- Locks a sliding tailstock to an aluminium bed from inside a T-slot, and slides along with it when eased.
- Datum: underside of the slot's lips.
- Slot: opening 6.2 mm, lips 3 mm thick; below them 11.5 mm wide and 6.2 mm deep, with 1 mm radii in the bottom corners.
- Two M5 screws come down from the tailstock's foot, 30 mm apart along the slot. Their tips reach 4 mm below the datum.
- The foot is 45 mm long, and nothing should show beyond it.
- Each screw pulls with up to 5 kN.
- It enters from the bed's open end.
- Two a product, 600 a year.

The lips are the weak partner, so the pull is spread along them. A bar 43 mm long and 10.6 mm wide bears on 2.2 mm of each lip: 10,000 N / (2 x 2.2 x 43) = 53 MPa, which the aluminium carries. It also keeps both threads at their 30 mm spacing while the tailstock slides, which two loose nuts would not.

The body is 5 mm thick and clears the slot's floor by 1.2 mm. A rib 5.8 mm wide and 2 mm high stands up between the lips. It guides the bar and lengthens the thread: the screws engage 2 + 4 = 6 mm, or 1.2 diameters. The rib stays 1 mm below the bed's top, so it never meets the foot.

Milled from C45 square bar, rib first, then tapped through and blackened. The body's end corners are chamfered 1 mm to find the slot.

CAD program (CadQuery, mm):

```python
"""Clamp bar."""

import cadquery as cq

FOOT_L = 45
FOOT_SCREWS = (7.5, 37.5)

BAR_L, BAR_W, BAR_T, BAR_NECK, BAR_RIB, BAR_EDGE = 43, 10.6, 5, 5.8, 2, 1

rib = cq.Workplane("XY").rect(BAR_L, BAR_NECK).extrude(BAR_RIB)

bar = (
    cq.Workplane("XY")
    .rect(BAR_L, BAR_W)
    .extrude(-BAR_T)
    .edges("|Z")
    .chamfer(BAR_EDGE)
    .union(rib)
    .faces(">Z")
    .workplane(origin=(0, 0, 0))
    .pushPoints([(x - FOOT_L / 2, 0) for x in FOOT_SCREWS])
    .hole(5)
)

result = bar
```
